- Carries the gearbox of a rack drive and slides to set the play between pinion and rack. Datum: gearbox axis, on the plate's underside; y points to the rack.
- Gearbox: spigot 80 × 10, four M6 screws on a 100 circle, set in a square.
- Carriage: a flat recess 120 wide and 4 deep, running along y, with four M6 threads on 94 × 148. Setting range ±5 in y.
- Two M5 draw screws pull from the +y side at x = ±24, z = 6.
- Forces at peak: 2442 N along x, 943 N away from the rack, and 866 N along the gearbox axis, up or down with the direction of drive, as the teeth are helical.
- Room: 95 towards the rack, 100 the other way.
- Each M6 locking screw clamps with about 7.5 kN.
- Needed: 300 a year.

The thrust along x should go into solid walls, not into screws. So the plate is milled 119.9 wide for the 120 recess, which leaves 0.1 of play for sliding.

A thickness of 12 holds the whole 10 mm spigot in the 80 H7 bore, gives the gearbox's M6 screws threads 12 deep, and leaves room for M5 threads in the edge, 16 deep.

Four slots, 6.6 wide with 10 of travel, give the ±5. Each has a seat 12.5 wide and 8 deep, which sinks screw and washer and leaves 4 of metal to clamp. Locked, and with the axial force lifting the plate, friction holds (4 × 7.5 kN − 0.87 kN) × 0.15 = 4.4 kN. Because of the 0.1 of play it takes the thrust before a wall does, together with the 943 N that pushes the pinion out of mesh: √(2442² + 943²) = 2.6 kN, which it holds. The walls are there if the plate ever slips along x.

6061-T6 flat bar is strong enough and keeps the moving unit light. It is anodised with the bore masked, so that the fit keeps its size.

The model, in CadQuery:

```python
"""Adjusting plate."""

import math
import cadquery as cq

CORNER = 5  # chamfer on the corners of the plates
LEAD_IN = 0.5  # chamfer on shaft ends and at the mouths of fits
PITCH = {3: 0.5, 4: 0.7, 5: 0.8, 6: 1, 8: 1.25}
CORE_D = {3: 2.5, 4: 3.3, 5: 4.2, 6: 5, 8: 6.8}
CLEAR_D = {3: 3.4, 4: 4.5, 5: 5.5, 6: 6.6, 8: 9}
DRILL_POINT = 118
RECESS_W = 120
PLATE_L, PLATE_W, PLATE_T = RECESS_W - 0.1, 180, 12
PLATE_SLOT_X, PLATE_SLOT_Y, PLATE_SLOT_TRAVEL = 94, 148, 10
PLATE_SEAT_W, PLATE_SEAT_DEEP = 12.5, 8  # sinks each screw with its washer
ADJUSTER_H = 12
DRAW_SCREW_PITCH = 48
DRAW_THREAD_DEEP = 16
GEARBOX_BOLTS = 100
GEARBOX_SPIGOT_D = 80


def row(middle, pitch, count):
    return [middle + pitch * (k - (count - 1) / 2) for k in range(count)]


DRAW_THREADS = [(x, PLATE_W / 2, ADJUSTER_H / 2) for x in row(0, DRAW_SCREW_PITCH, 2)]


def blind_hole(d, deep, tapped=False):
    """The room of a drilled hole below z = 0; under a thread the core hole goes three pitches further."""
    r, end = (CORE_D[d] / 2, deep + 3 * PITCH[d]) if tapped else (d / 2, deep)
    step = [(d / 2, -deep), (r, -deep)] if tapped else []
    tip = (0, -end - r / math.tan(math.radians(DRILL_POINT / 2)))
    return (
        cq.Workplane("XZ")
        .polyline([tip, (r, -end), *step[::-1], (d / 2, 0), (0, 0)])
        .close()
        .revolve(360, (0, 0), (0, 1))
    )


draw_thread = blind_hole(5, DRAW_THREAD_DEEP, tapped=True).rotate((0, 0, 0), (1, 0, 0), -90)
bolt_pitch = GEARBOX_BOLTS / math.sqrt(2)

plate = (
    cq.Workplane("XY")
    .box(PLATE_L, PLATE_W, PLATE_T, centered=(True, True, False))
    .edges("|Z")
    .chamfer(CORNER)
    # planetary square 90 mount: 80 H7, four M6 on 100
    .faces(">Z")
    .workplane(origin=(0, 0, PLATE_T))
    .hole(GEARBOX_SPIGOT_D)
    .faces(">Z")
    .edges("%CIRCLE")
    .chamfer(LEAD_IN)
    .faces(">Z")
    .workplane(origin=(0, 0, PLATE_T))
    .rarray(bolt_pitch, bolt_pitch, 2, 2)
    .hole(6)
)

for width, deep in ((CLEAR_D[6], PLATE_T), (PLATE_SEAT_W, PLATE_SEAT_DEEP)):
    slots = (
        cq.Workplane("XY", origin=(0, 0, PLATE_T))
        .rarray(PLATE_SLOT_X, PLATE_SLOT_Y, 2, 2)
        .slot2D(PLATE_SLOT_TRAVEL + width, width, 90)
        .extrude(-deep)
    )
    plate = plate.cut(slots)

for at in DRAW_THREADS:
    plate = plate.cut(draw_thread.translate(at))

result = plate
```
